This shaft charges a breaker's closing spring and then closes the contacts, one turn per operation, 15,000 times. Positions are in mm from the middle between two mechanism plates.

- Needle bearings for a 16 mm shaft, 28 to 40 out on each side; the needles run on the shaft itself.
- Between them, cams with hexagon holes 19.12 across flats: a drive cam 7.7 wide in the middle, a light plastic cam (hexagon 19.4) to its right, and charging cams at 19 to 25 on both sides.
- A stop wheel (left) and a ratchet (right), 41 to 47 out, with 16.12 holes flattened to 12.12.
- A hand lever turning freely on the right, bore 12, from 47.5 to 73.5.
- The motor's socket on the right, from 80 to 91: a slot 12.2 × 6.05.

Each charging cam presses with 1.9 kN. The motor gives 25 N m, and 50 at its peak. The stop wheel takes an estimated 3.4 kN blow, along a line 23 mm from the shaft's axis. 20,000 a year.

Everything on this shaft has to slide on from an end, so it steps down outward: hexagon 19, journals 15.97, then 11.92 for the hand lever. Starting from hexagon bar, the middle 55.6 mm stays as drawn and drives all the cams without keys. Its ends stand 0.2 from the bearings and locate the shaft.

Flats 12 across drive the stop wheel and the ratchet. Clips in 9 mm grooves keep the stop wheel and the hand lever on. The right end is milled to a tang 6 thick, which slides into the motor's socket.

The tang is the weakest in torsion: 25 N m gives about 240 MPa. The motor's peak gives about 480, more than the core's 350 or so in shear; yielded right through, the core would still carry 170 mm³ × 350 MPa = 60 N m, so the tang doesn't twist off. The blow on the stop wheel acts 10 mm outside the bearing's middle, 34 N m, and bends the journal with 34,000/400 = 85 MPa. It also twists the journal with 3.4 kN × 23 mm = 78 N m, or 78,000/800 = 98 MPa. Together that is about 190 MPa. The flats under the stop wheel take the same twist on a smaller section, about 470 mm³: 78,000/470 = 166 MPa in shear, which counts as √3 × 166, about 290 MPa. That is the blow's worst place, and the core yields at about 600.

Needles running directly on the steel would dent a soft shaft. So it is 16MnCr5, turned, milled and case-hardened, then ground on the journals. For that it has a 60° centre in each end, 3 mm wide with a 1.6 mm pilot hole, so that both journals are ground in one setting. With a centre in the tang alone, the left end would have nothing to turn on; and a 90° cone would hold the grinder's 60° centre only by its tip, 0.6 mm clear all round at the rim.

The part in CadQuery (millimetres):

```python
"""Cam shaft. Hexagon for the cams, hardened races for the needles, flats for stop wheel and ratchet, a journal for the handle and a tang for the motor."""

import cadquery as cq

SIDES = (-1, 1)
PLAY = 0.08  # clearance of pins and journals
FRAME_IN = 36
FRAME_T = 4
FRAME_OUT = FRAME_IN + FRAME_T
CAM_BEARING = (22, 16, 12)
CAM_HEX, CAM_HEX_HALF, CAM_FLATS, CAM_TANG, CAM_JOURNAL = 19, FRAME_OUT - CAM_BEARING[2] - 0.2, (16, 12), (80, 90), 15.97
WHEEL_T = 6
WHEEL_X = FRAME_OUT + 1
HANDLE_X = 52.5
HANDLE_W = 21


def spin(*profile):
    """Revolves (radius, z) corners about Z."""
    return cq.Workplane("XZ").polyline(profile).close().revolve(360, (0, 0, 0), (0, 1, 0))


def stepped(*steps, start=0, edge=0.3):
    """A turned piece along Z: (diameter, length) for each step, with both ends chamfered."""
    profile, z = [], start
    for diameter, length in steps:
        profile += [(diameter / 2, z), (diameter / 2, z + length)]
        z += length
    first, last = profile[0][0], profile[-1][0]
    return spin((0, start), (first - edge, start), (first, start + edge), *profile[1:-1], (last, z - edge), (last - edge, z), (0, z))


def centre_hole(z, way):
    """A 60 degree centre for grinding, 3 wide; its pilot hole clears the tip of the grinder's centre."""
    cone = 0.7 * 3**0.5
    return spin((0, z), (1.5, z), (0.8, z + cone * way), (0.8, z + 3.5 * way), (0, z + 3.5 * way))


CAM_SHAFT_FLATS = [*[(CAM_FLATS[1], s * WHEEL_X, s * (WHEEL_X + WHEEL_T + 1)) for s in SIDES], (6, *CAM_TANG)]


def cam_shaft_rounds(journal=CAM_JOURNAL):
    pin, seat, clip = 12 - PLAY, WHEEL_X + WHEEL_T + 0.2, HANDLE_X + HANDLE_W + 0.2
    shaft = stepped(
        (pin, 2), (9, 1.15), (journal, seat - CAM_HEX_HALF), (22, 2 * CAM_HEX_HALF), (journal, seat - CAM_HEX_HALF), (pin, clip - seat), (9, 1.15), (pin, CAM_TANG[1] - clip - 1.15),
        start=-seat - 3.15,
    )
    return shaft.cut(centre_hole(-seat - 3.15, 1)).cut(centre_hole(CAM_TANG[1], -1))


hexagon = (
    cq.Workplane("XY")
    .transformed(rotate=(0, 0, 30))
    .polygon(6, CAM_HEX, circumscribed=True)
    .extrude(CAM_TANG[1], both=True)
    .edges("|Z")
    .fillet(0.6)
)
part = cam_shaft_rounds().intersect(hexagon)

for across, start, end in CAM_SHAFT_FLATS:
    flats = (
        cq.Workplane("XY", origin=(0, 0, start))
        .pushPoints([(0, s * (across / 2 + 9) / 2) for s in SIDES])
        .rect(18, 9 - across / 2)
        .extrude(end - start)
    )
    part = part.cut(flats)

result = part
```
